- Four of these guide a sprung drive wheel unit up and down, ±25 mm, on fixed posts of 49.8 mm.
- Heights are from the floor at mid-travel.
- It is held in the unit's spring floor: bore 70, from 222 to 272.
- A coil spring, 86 inside, stands on that floor around the sleeve.
- Above: the post's flange at 441. Below: a stop washer of 75 at 82, on which the sleeve must land after 25 mm of drop.
- Running parts: plain bushes 50 × 55 × 40 and wipers 50 × 58 × 5.
- The wheel pulls sideways at floor level with 2.5 kN a sleeve. The spring gives 2.9 kN, and the sleeve must not jam.
- Landing load: 2.5 kN. Dusty floor; 80 a year.

Jamming decides the length. The side pull acts at the floor, below both bushes, so they should stand low and far apart. I run the sleeve from 107 to 412, 305 long, with a bush and a wiper in each end. The bush centres are 255 apart. The lower bush then takes 2.5 × 387 / 255 = 3.8 kN and the upper 1.3 kN. At a friction of 0.1 that resists with 0.5 kN, far below the spring's 2.9.

It is turned from S355 hollow bar, so little is bored away. The bore between the bushes is 52, clear of the post.

Outside, the lower 115 mm is 76 across. Its shoulder stops under the spring floor and takes the landing load, so the press fit does not have to. The seat above it is 70.07, pressed into the 70 bore. Beyond that the sleeve drops to 69: it slides through the floor easily, and stays 8.5 mm inside the spring.

The model, in CadQuery:

```python
"""Guide sleeve, upright. z = 0 is its lower end, 107 above the floor at mid-travel."""

import cadquery as cq

DECK_TOP = 495
PLATE_T = 10
UNDER = DECK_TOP - PLATE_T
SHIM_T = 2  # between the seat above the spring and the pads that it is bolted to
SEAT_PAD_T = 15
SEAT_EAR_T = 16
SEAT_Z = UNDER - SEAT_PAD_T - SHIM_T - SEAT_EAR_T
SPRING_FITTED = 180
FLOOR_H = 50
FLOOR_Z = SEAT_Z - SPRING_FITTED - FLOOR_H
SLEEVE_Z = 107
SLEEVE_L = 305
SLEEVE_D = 76
SLEEVE_BORE = 52
SLEEVE_PRESS = 70.07
SLEEVE_NECK = 69
BUSH_D = 55
BUSH_L = 40
WIPER_D = 58
WIPER_L = 5
SLEEVE_SHOULDER = FLOOR_Z - SLEEVE_Z
SLEEVE_OUTSIDE = [(SLEEVE_D / 2 - 1, 0), (SLEEVE_D / 2, 1), (SLEEVE_D / 2, SLEEVE_SHOULDER), (SLEEVE_PRESS / 2, SLEEVE_SHOULDER), (SLEEVE_PRESS / 2, SLEEVE_SHOULDER + FLOOR_H),
                  (SLEEVE_NECK / 2, SLEEVE_SHOULDER + FLOOR_H + 3), (SLEEVE_NECK / 2, SLEEVE_L - 1), (SLEEVE_NECK / 2 - 1, SLEEVE_L)]
SLEEVE_FOOT = [(WIPER_D / 2 + 0.5, 0), (WIPER_D / 2, 0.5), (WIPER_D / 2, WIPER_L), (BUSH_D / 2 + 0.5, WIPER_L), (BUSH_D / 2, WIPER_L + 1),
               (BUSH_D / 2, WIPER_L + BUSH_L), (SLEEVE_BORE / 2, WIPER_L + BUSH_L)]
SLEEVE_HEAD = [(r, SLEEVE_L - z) for r, z in SLEEVE_FOOT]

section = SLEEVE_OUTSIDE + SLEEVE_HEAD + SLEEVE_FOOT[::-1]

result = cq.Workplane("XZ").polyline(section).close().revolve(360, (0, 0, 0), (0, 1, 0))
```
